When someone plugs in a meter, its blades arrive blind. Design the piece that steers one blade into its contact and keeps the contact's loose spring from sliding out endways.

Datum: the inner floor of the contact, at its screw; y runs along the blade's width.

- The contact is 24 mm long in y, open at both ends, 13.1 between its sides, with its mouth 35.8 above the floor.
- Your part lies on that floor. A nut plate 12 wide, 20 long and 6 thick clamps it there with an M6 screw.
- The spring, 24 long, stands loose on the plate.
- The blade is 19 wide and runs from y = -11.5 to +7.5. Hold it within 0.8 mm towards -y.

Stay below the mouth. The part is live, with the contact. 240,000 a year.

Nothing here has to conduct or flex, so plain steel DC01, 2 mm thick and zinc plated, is enough. A progressive die bends it to a lopsided U, clamped under the nut plate by the screw already there.

The tall leg stands at the -y end. Its inner face is at 12.3, which clears the contact's end by 0.3 and gives the blade its 0.8 mm. The leg rises straight for about 30 mm, then leans out by 30° as a 5 mm lip, to catch a blade that comes in too close. It ends about 1 mm below the mouth.

The other leg is only 12 mm high. The plate's top is 8 mm above the guide's underside, so this leg covers the lowest 4 mm of the spring and stops it from sliding out. The blade never comes near that end, so nothing taller is needed.

The width of 11 mm fits between the contact's sides.

The model, in CadQuery:

```python
"""Blade guide. Leads the blade in and keeps the spring in the jaw."""

from math import cos, radians, sin, tan
import cadquery as cq

JAW_L = 24
BOLT_HOLE = 6.4
GUIDE_T, GUIDE_W, GUIDE_H, GUIDE_FLARE, GUIDE_LIP, GUIDE_TAB = 2, 11, 30, 30, 5, 12
SLIDE_PLAY = 0.3


def polar(start, length, angle):
    return start[0] + length * cos(radians(angle)), start[1] + length * sin(radians(angle))


def corners(*points):
    """Selects the edges across the sheet at these (y, z) points."""
    selector = cq.selectors.NearestToPointSelector((0, *points[0]))
    for point in points[1:]:
        selector = selector + cq.selectors.NearestToPointSelector((0, *point))
    return selector


end = (JAW_L + GUIDE_T) / 2 + SLIDE_PLAY
outer, inner = end + GUIDE_T / 2, end - GUIDE_T / 2
tip = polar((-end, GUIDE_H), GUIDE_LIP, 90 + GUIDE_FLARE)
miter = GUIDE_T / 2 * tan(radians(GUIDE_FLARE / 2))
flare_outer, flare_inner = (-outer, GUIDE_H - miter), (-inner, GUIDE_H + miter)

guide = (
    cq.Workplane("YZ", origin=(-GUIDE_W / 2, 0, 0))
    .polyline([
        polar(tip, -GUIDE_T / 2, GUIDE_FLARE),
        flare_outer,
        (-outer, 0),
        (outer, 0),
        (outer, GUIDE_TAB),
        (inner, GUIDE_TAB),
        (inner, GUIDE_T),
        (-inner, GUIDE_T),
        flare_inner,
        polar(tip, GUIDE_T / 2, GUIDE_FLARE),
    ])
    .close()
    .extrude(GUIDE_W)
    # inside of the bends, then outside
    .edges(corners(flare_outer, (-inner, GUIDE_T), (inner, GUIDE_T)))
    .fillet(GUIDE_T)
    .edges(corners(flare_inner, (-outer, 0), (outer, 0)))
    .fillet(2 * GUIDE_T)
)
guide = guide.cut(cq.Workplane("XY").circle(BOLT_HOLE / 2).extrude(2 * GUIDE_T, both=True))

result = guide
```
